A glass jar lid needs a part that gives the clasp something to pull on in front and hinges the lid behind. Datum: jar axis and foot, lid shut, clasp at −x.

- Lid: 44.5 mm across, with a groove 41.5 ±0.3 mm at its root, from z 78.4 to 80.4.
- Catch: a 1.6 mm crossbar, centre at x −25.2, z 80.0, with side legs 7.3 mm clear either side of the middle. It pulls down with 55 N, and 80 N while snapping over, and must not slide off forward.
- Hinge: two 1.6 mm pins, axis at x 28.8, z 68.2, pointing inward from legs with inner faces at y ±7.8 to ends at y ±5. The legs close in by 6° toward the jar and can take a sideways push. Hinge pull: 40 N together.
- The lid must land flat on uneven glass, open at least 120° and come off without tools.
- Kitchen use, no rust. Yearly need: 500,000.

The lid has to float at the hinge yet be pulled down by it, so the eyes are upright slots. Each is 2 mm wide round its pin, which bears on the lower end. Higher up the slot narrows to 0.2 mm, so the pin can't leave that way. The eyes sit just inside the hinge legs, which press them inward and so draw the open ring shut in the lid's groove. Squeezing the eyes together frees the lid.

In front the wire runs out as a nose, its sides 6.5 mm off the middle. It dips by 0.4 mm to a saddle under the crossbar, and the last 3.5 mm turn up by 22°, so the catch can't slide off. The saddle is drawn unloaded, its top at z 79.6; the locked catch springs it down by 0.4 mm, to the crossbar's underside at z 79.2.

At dead centre each side of the nose carries 40 N, 4.4 mm beyond the glass: 40 × 4.4 / 0.402 = 440 MPa. One 1.6 mm wire of half-hard stainless 304, with a yield of about 950 MPa, takes that and is bent on a CNC wire former.

The rear legs are drawn as they are bent, not as they sit in the hinge. Bent to the shape in which they sit, the eyes would not press outward at all, the ring would not be drawn shut, and about half of the 40 N hinge pull would be missing. So two bends in each rear leg are formed further than they sit: the one at the ring by 10°, outward, and the one at x 23.7 by 11°, upward. Free, each eye is 1.7 mm further out and 1.2 mm higher than on its pin. Sprung into place, it stands upright, presses outward with about 8 N and pulls up on its pin.

CAD program (CadQuery, mm):

```python
"""Lid wire, drawn as it is bent, with rear legs and nose not yet sprung into place.
The origin is on the jar's axis, 79.2 mm above its foot."""

from math import acos, asin, atan2, ceil, cos, dist, pi, radians, sin, tan, tau
import cadquery as cq

WIRE_D = 1.6
BEND_R = 2
LEG_R = 5
PLAY = 0.04  # at the loaded side of a pin, and of a wire in its groove
GRIP = 0.05  # the ring is this much closer than the groove that it grips
RING_LEAD = 1.6  # straight from where a ring bears to the bend into its leg
JAR_H = 73
GASKET_T = 2
SQUEEZE = 0.4  # how far the ridge on the jar's rim presses into the gasket under the lid
GROOVE_D, GROOVE_Z = 41.5, 4.6
LID_Z = JAR_H + GASKET_T - SQUEEZE
LID_WIRE_Z = LID_Z + GROOVE_Z
HINGE_X, HINGE_Z = 28.8, 68.2
SLOT_R, SLOT_H, SLOT_Y = 1.8, 6.2, 6.8  # the lid wire's eyes
KINK_X, KINK_DIP = 23.7, 0.6  # a bend in each of its rear legs
KINK_FREE = 11  # degrees that this bend is formed further up than it sits, so that the eyes pull up on the hinge pins
SPREAD_FREE = 10  # and the bend at the ring further out, so that they press outward
NOSE_Y, SADDLE_X, SADDLE_DIP = 6.5, -25.4, 0.4  # the nose dips to a saddle for the catch
LIP_L, LIP_ANGLE = 3.5, 22  # and its tip is turned up


def rise(eye_radius):
    """How far a loaded pin lies from the middle of its eye."""
    return eye_radius - WIRE_D - PLAY


def ring(groove_d, rear_y, front_y, z, bow=0):
    """Corners (x, y, z, bend radius) of half a ring, from a rear leg to a front leg; its middle stands off the groove by bow."""
    radius = (groove_d + WIRE_D) / 2 - GRIP
    rear, front = (asin((y + BEND_R + RING_LEAD) / (radius + BEND_R)) for y in (rear_y, front_y))
    front = pi - front
    middle, reach = (rear + front) / 2, radius / cos((front - rear) / 2)
    root = lambda angle, y: ((radius - y * sin(angle)) / cos(angle), y, z, BEND_R)
    side = (reach * cos(middle), reach * sin(middle), z, radius * (1 - bow / (reach - radius)))
    return [root(rear, rear_y), side, root(front, front_y)]


def eye(before, after, x, z, radius, y0, y1):
    """Corners of a coil round (x, z), wound from +x toward +z, between two other corners; the first is at y0, the last at y1."""
    tangent = lambda p, way: atan2(p[2] - z, p[0] - x) + way * acos(radius / dist((p[0], p[2]), (x, z)))
    start = tangent(before, 1)
    wrap = (tangent(after, -1) - start) % tau
    count = ceil(wrap / (pi / 2))
    reach, angles = radius / cos(wrap / count / 2), [start + (k + 0.5) * wrap / count for k in range(count)]
    return [(x + reach * cos(a), y0 + k * (y1 - y0) / (count - 1), z + reach * sin(a), None) for k, a in enumerate(angles)]


def centre_line(half, origin):
    """A wire from one end to its middle, and on in mirror image. Bends without a radius run into each other."""
    corners = half + [(x, -y, z, r) for x, y, z, r in reversed(half)]
    points = [cq.Vector(*c[:3]) - cq.Vector(*origin) for c in corners]
    edges = []
    at = points[0]
    for k in range(1, len(points) - 1):
        into, out, radius = points[k] - points[k - 1], points[k + 1] - points[k], corners[k][3]
        coil_side = into if corners[k - 1][3] is None else out
        back = radius * tan(into.getAngle(out) / 2) if radius else coil_side.Length / 2
        start, end = points[k] - into.normalized() * back, points[k] + out.normalized() * back
        if (start - at).Length > 1e-6:
            edges.append(cq.Edge.makeLine(at, start))
        edges.append(cq.Edge.makeTangentArc(start, into, end))
        at = end
    edges.append(cq.Edge.makeLine(at, points[-1]))
    return cq.Wire.assembleEdges(edges)


def formed(leg, root):
    """Corners of a rear leg, from its tail to its kink, turned from where they sit to where they are bent; root is the bend at the ring."""
    up, out, kink = radians(KINK_FREE), radians(SPREAD_FREE), leg[-1]
    corners = []
    for x, y, z, r in leg:
        dx, dz = x - kink[0], z - kink[2]
        x, z = kink[0] + dx * cos(up) - dz * sin(up), kink[2] + dx * sin(up) + dz * cos(up)
        dx, dy = x - root[0], y - root[1]
        corners.append((root[0] + dx * cos(out) - dy * sin(out), root[1] + dx * sin(out) + dy * cos(out), z, r))
    return corners


def lid_wire_path():
    """Slotted hinge eye, rear leg, ring, nose with its saddle and turned-up tip."""
    z, slot_z = LID_WIRE_Z, HINGE_Z + rise(SLOT_R)
    tail, top = (HINGE_X, SLOT_Y, slot_z + SLOT_H, 0), (HINGE_X + SLOT_R, SLOT_Y, z - KINK_DIP, BEND_R)
    kink = (KINK_X, SLOT_Y, z - KINK_DIP, LEG_R)
    slot = eye(tail, top, HINGE_X, slot_z, SLOT_R, SLOT_Y, SLOT_Y)
    saddle = (SADDLE_X, NOSE_Y, z - SADDLE_DIP, BEND_R)
    tip = (SADDLE_X - LIP_L, NOSE_Y, z - SADDLE_DIP + LIP_L * tan(radians(LIP_ANGLE)), BEND_R)
    band = ring(GROOVE_D, SLOT_Y, NOSE_Y, z)
    return centre_line([*formed([tail, *slot, top, kink], band[0]), *band, saddle, tip], (0, 0, z))


path = lid_wire_path()
d = WIRE_D

result = (
    cq.Workplane(cq.Plane(path.startPoint(), normal=path.tangentAt(0)))
    .circle(d / 2)
    .sweep(path, transition="transformed")
)
```
